- Links the driven nut of an eight-channel pipette to the bar that carries its eight pistons.
- Nut: 7.8 mm outside, lower face at height 0, with an M6 × 0.75 hole 7 mm deep from below.
- Bar: aluminium, 5 mm thick, top at −1 mm, bottom at −6 mm, with a 3 mm hole in its middle. An M2 screw enters that hole from the side at −3.5 mm. The pistons' M2.5 holes go through the bar every 9 mm along it, the nearest two 4.5 mm from its middle; the pistons end 0.5 mm below its top.
- The bar's angle must be adjustable at assembly, until all pistons run freely in their bores, and then be held.
- Nothing may project below the bar: it runs down on to the cylinder block.
- Load: about 250 N of push if the bar is driven on to its stop. Upward it pulls only the seals' friction, some 20 N.
- Steam of up to 126 °C.
- 250 a year.

The large force pushes and the small one pulls, so a shoulder takes the first and a screw the second. Between nut and bar the stud is a disc 7.8 mm across and 1 mm thick. The two nearest piston holes reach under its rim, so it bears on the bar over about 39 mm², and 250 N gives 6.4 MPa.

Below it a journal of 2.97 mm turns in the bar's hole, which lets the pistons find their own line. A neck of 2.4 mm, 2.1 mm wide, lies at the height of the M2 screw. The screw's end drops into it, holds the angle and cannot mark the journal. In pull the neck sees 20/4.5 = 4.4 MPa.

The journal ends flush with the bar's underside. A 0.8 mm slot there takes a screwdriver, since the disc is too thin for spanner flats. I turn the stud from 303 stainless for the steam, the threaded end first and the necked end in a second chucking.

The part in FreeCAD (millimetres):

```python
"""Crossbar stud. The bar turns on it until the pistons stand free in their bores, and is then held by its set screw in the neck.
The nut's lower face, the brief's height 0, lies at z = -10 here."""

import FreeCAD as App
import Part
from FreeCAD import Vector

NUT_D = 7.8
NUT_Z = (-10, 30)
SCREW_SLOT = 0.8
CROSSBAR_Z, BAR_STUD_D, BAR_STUD_NECK = (-16, -11), 3, 2.4


def both(size, about=0):
    return (about - size / 2, about + size / 2)


def turned(*profile):
    """Revolves a profile of (diameter, z) about the z axis."""
    points = [Vector(d / 2, 0, z) for d, z in profile]
    face = Part.Face(Part.makePolygon(points + points[:1]))
    return face.revolve(Vector(0, 0, 0), Vector(0, 0, 1), 360)


def driver_slot(z):
    return Part.makeBox(10, SCREW_SLOT, 2 * SCREW_SLOT, Vector(-5, -SCREW_SLOT / 2, z - SCREW_SLOT))


def nut_stud():
    """The M6 x 0.75 stud that screws into the nut's lower end, as the top of a profile."""
    low = NUT_Z[0]
    return ((4.9, low), (4.9, low + 1.5), (6, low + 1.5), (6, low + 5), (5, low + 5.5), (0, low + 5.5))


(low, top), d = CROSSBAR_Z, BAR_STUD_D - 0.03
under, over = both(2.1, (low + top) / 2)
stud = turned((0, low), (d - 0.6, low), (d, low + 0.3), (d, under), (BAR_STUD_NECK, under), (BAR_STUD_NECK, over), (d, over), (d, top), (NUT_D, top), (NUT_D, NUT_Z[0]), *nut_stud())
stud = stud.cut(driver_slot(low))

result = stud
Part.show(result)
```
